When an operator swings a loaded forearm to its limit, a urethane sleeve stops it. The sleeve is 60 mm outside and 17 mm long, and its bore will be made to suit the piece wanted here, which carries it. That piece hangs from a horizontal steel bar, 12 mm thick, and is welded into it. A 36 mm end washer must keep the sleeve on, yet let it be changed. A hard swing brings 37 J; the sleeve may be squeezed by half its wall, with the push centred about 12 mm below the bar. One per arm, 40 arms a year.

The sleeve turns the blow into a force. With a 24 mm pin its wall is 18 mm, and squeezing that by 9 mm takes 37 J at about 4 kN on average, so perhaps 8 kN at the peak. At 12 mm below the bar that bends the pin with about 98 N m, or 72 MPa where it enters the bar, which S355 takes easily.

The pin is 30 mm long: 12 in the bar, through its full thickness, and 18 below. That is 1 mm more than the sleeve, so the washer clamps against steel and not against urethane.

That 1 mm leaves no room for a bead under the bar, so the weld goes round the pin's upper end, 24 mm above the push, where it must hold about 197 N m. The pin stands free in its hole up to the weld's root, 20 mm above the push, so it bends there with about 164 N m, or 121 MPa, which S355 still takes. A 1 mm chamfer at the upper end would give a groove only 1 mm deep, and the weld would see about 440 MPa, which is too much. So the upper chamfer is 4 mm; filled flush, it brings the weld down to about 110 MPa.

An M6 thread, 15 mm deep in the lower end, holds the washer; a worn sleeve comes off with one screw. The piece is turned from bar, with chamfers that help it into the bar's hole and the sleeve over its end; the lower one needs only 1 mm.

The part in OpenSCAD (millimetres):

```openscad
// Elbow stop pin; z = 0 is its lower end, 18 below the bar.

$fn = 96;
eps = 0.01;

LEAD_IN = 1;
PITCH = 1;  // M6
HEEL_T = 12;
STOP_PIN_D = 24;
STOP_PIN_H = 18;
STOP_PIN_TAPPED = 15;
WELD_GROOVE = 4;  // the upper chamfer, which the weld fills flush with the bar

module stop_pin() {
    r = STOP_PIN_D / 2;
    h = STOP_PIN_H + HEEL_T;
    rotate_extrude()
        polygon([
            [0, 0],
            [r - LEAD_IN, 0],
            [r, LEAD_IN],
            [r, h - WELD_GROOVE],
            [r - WELD_GROOVE, h],
            [0, h]
        ]);
}

// A tapped hole down from z = 0, drilled two pitches deeper.
module blind_thread(d, deep, pitch) {
    core = d - pitch;
    floor_z = -deep - 2 * pitch;
    rotate_extrude()
        polygon([
            [0, eps],
            [0, floor_z - 0.3 * core],
            [core / 2, floor_z],
            [core / 2, -deep],
            [d / 2, -deep],
            [d / 2, eps]
        ]);
}

difference() {
    stop_pin();
    rotate([180, 0, 0])
        blind_thread(6, STOP_PIN_TAPPED, PITCH);
}
```
